Where a pool robot's floating cable leaves the plastic shell, the hole's edge must not chafe it.
- The hole is 27 mm in diameter in a wall 3 mm thick. Take its axis and the wall's outer face as datum.
- The cable is 13 mm in diameter and swings about outside. A clamp inside the shell takes its pull, so nothing here has to.
- The part goes in from outside by hand, with the cable already through it, and stays in.
- It covers the hole's edge on the outside.
- It lives in chlorinated water and full sun.
- 20,000 a year are needed.

The part has to fold through a hole and then hold, so it is rubber. EPDM stands chlorine and sun. It is pressed in a mould that splits along the axis, round two pins that meet in the bore.

A groove 27 mm across and 3 mm wide takes the wall. Behind it a lip of 31 mm stands 2 mm proud all round, with a 45° lead for pushing in. The bore is 13 mm outside the wall, to sit on the cable. From the wall's outer face it widens to 20 mm at the inner face, and stays 20 mm to the end. The lip's rim must come in 2 mm to pass the hole with the cable in place, and so has 3.5 mm all round to fold into. A bore that began to open only 1 mm short of the inner face, to 19 mm at the end, would leave 3 mm round the cable at the very end, but only 0.8 to 1.5 mm under the rim. The lip would then have to be squeezed between cable and hole, which is too stiff to count on by hand.

Outside, a 40 mm flange covers the edge of the hole. It rises to a short collar that keeps the cable off the shell where it bends.

The model, in FreeCAD:

```python
"""Grommet."""

import FreeCAD as App
import Part
from FreeCAD import Vector

WALL = 3
GROMMET_HOLE = 27
CABLE_D = 13


def make_grommet():
    bore, groove = CABLE_D / 2, GROMMET_HOLE / 2
    wide = bore + 3.5  # behind the wall, so that the lip can fold in with the cable in place
    points = [(11, 4), (10.2, 6), (bore + 1, 6.5), (bore, 5.5), (bore, 0), (wide, -WALL), (wide, -WALL - 3), (groove, -WALL - 3), (groove + 2, -WALL - 1),
              (groove + 2, -WALL), (groove, -WALL), (groove, 0), (20, 0), (20, 1.2)]
    points = [Vector(x, 0, z) for x, z in points]
    outline = Part.makePolygon(points)

    # The lip bulges outwards by 0.8
    start, end = points[-1], points[0]
    chord = end - start
    bulge = Vector(chord.z, 0, -chord.x).normalize() * 0.8
    arc = Part.Arc(start, (start + end) * 0.5 + bulge, end).toShape()

    profile = Part.Face(Part.Wire(outline.Edges + [arc]))
    return profile.revolve(Vector(0, 0, 0), Vector(0, 0, 1), 360)


result = make_grommet()
Part.show(result)
```
